Behind the two pin holes of a household socket, something must bar a single object yet give way to a plug.
- Datum: midway between the holes on the floor's back face; x through the holes, z inward.
- Holes 5.5 at x ±9.5; pins 4.8, entering together with under 20 N.
- Across the middle runs a half-round cradle, 4.6 in diameter, along y with its axis at z 7.15. A rail faces it at z 4.85.
- Walls at y −2.9 and 9.1 limit sliding. Between them the floor is at z 2.2 within x ±4.8 and −0.8 round the holes. The cradle's tunnel runs from y −5.5 to 16.3.
- A spring, 3.6 outside and 3.0 inside, 10 long when fitted, pushes from y 16.3.
- The plate behind starts at z 8.3. It has dips 0.75 deep and 6.6 wide at x ±9.5, from y −3.2 to 3.6.
- 100,000 a year.

Two pins must move it and one must lock it, so the shutter slides along the cradle and also rocks in it. It is moulded in nylon, PA6 V0, which slides well on the hard plastic round it.

Two wings, 6 wide and 6.5 high, stand behind the holes. Each carries a 47° ramp from y −2.9 to 2.7, across practically the whole hole. Both pins together drive it 5.3 sideways, until its near edge clears them.

A single object tips it on its 4.4 keel. At 8.8° the wing's outer edge, 12.5 from the axis, has sunk 1.9 mm and lies in the dip, whose edge stops the slide. The crests fall away outward at the same angle, to clear the floor on the rising side.

The keel is 11.5 long and starts 2.3 before the wings, so it still backs the pins' push at the end of the slide. A 2.7 spigot holds the spring. The bridge, 2 thick, clears the raised floor.

CAD program (CadQuery, mm):

```python
"""Shutter. Two pins on its ramps slide it along its round keel; one pin rocks it about the keel, into a dip of the plate behind. The origin is on the keel's axis, at z 7.15 from the brief's datum; the axes run the same way."""

from math import radians, tan
import cadquery as cq

DRAFT = 0.6
PLAY = 0.3
HOLE_PITCH = 19
SHUTTER_W = 25
SHUTTER_Y = (-2.9, 3.3)
BRIDGE_T = 2
WING_W, WING_H, WING_TIP, RAMP = 6, 6.5, 0.45, 47  # a wing's ramp spans the whole pin hole
TILT = 8.8
KEEL_D = 4.4
KEEL_Y = (-5.2, 6.3)
SPIGOT = (2.7, 3)

near, far = SHUTTER_Y
middle = (near + far) / 2
crest = near + (WING_H - WING_TIP) / tan(radians(RAMP))

wings = (
    cq.Workplane("XY", origin=(0, middle, 0))
    .rarray(SHUTTER_W - WING_W, 1, 2, 1)
    .rect(WING_W, far - near)
    .extrude(-WING_H, taper=DRAFT)
)

# the ramps
ramps = (
    cq.Workplane("YZ")
    .polyline([(near, -WING_TIP), (near, -WING_H), (crest, -WING_H)])
    .close()
    .extrude(SHUTTER_W, both=True)
)

# outside the holes' middles the crests fall away, to clear the floor when tilted
relief = (
    cq.Workplane("XZ")
    .polyline([
        (HOLE_PITCH / 2, -WING_H),
        (SHUTTER_W, -WING_H),
        (SHUTTER_W, (SHUTTER_W - HOLE_PITCH / 2) * tan(radians(TILT)) - WING_H),
    ])
    .close()
    .extrude(WING_H, both=True)
)

bridge = (
    cq.Workplane("XY", origin=(0, middle, 0))
    .rect(SHUTTER_W - 2 * WING_W + PLAY, far - near)
    .extrude(-BRIDGE_T, taper=DRAFT)
)

# keel, and a spigot for the spring
keel = (
    cq.Workplane("ZX", origin=(0, KEEL_Y[0], 0))
    .circle(KEEL_D / 2)
    .extrude(KEEL_Y[1] - KEEL_Y[0])
    .faces(">Y")
    .workplane()
    .circle(SPIGOT[0] / 2)
    .extrude(SPIGOT[1])
)

result = (
    wings
    .cut(ramps)
    .cut(relief)
    .cut(relief.mirror("YZ"))
    .union(bridge)
    .union(keel)
)
```
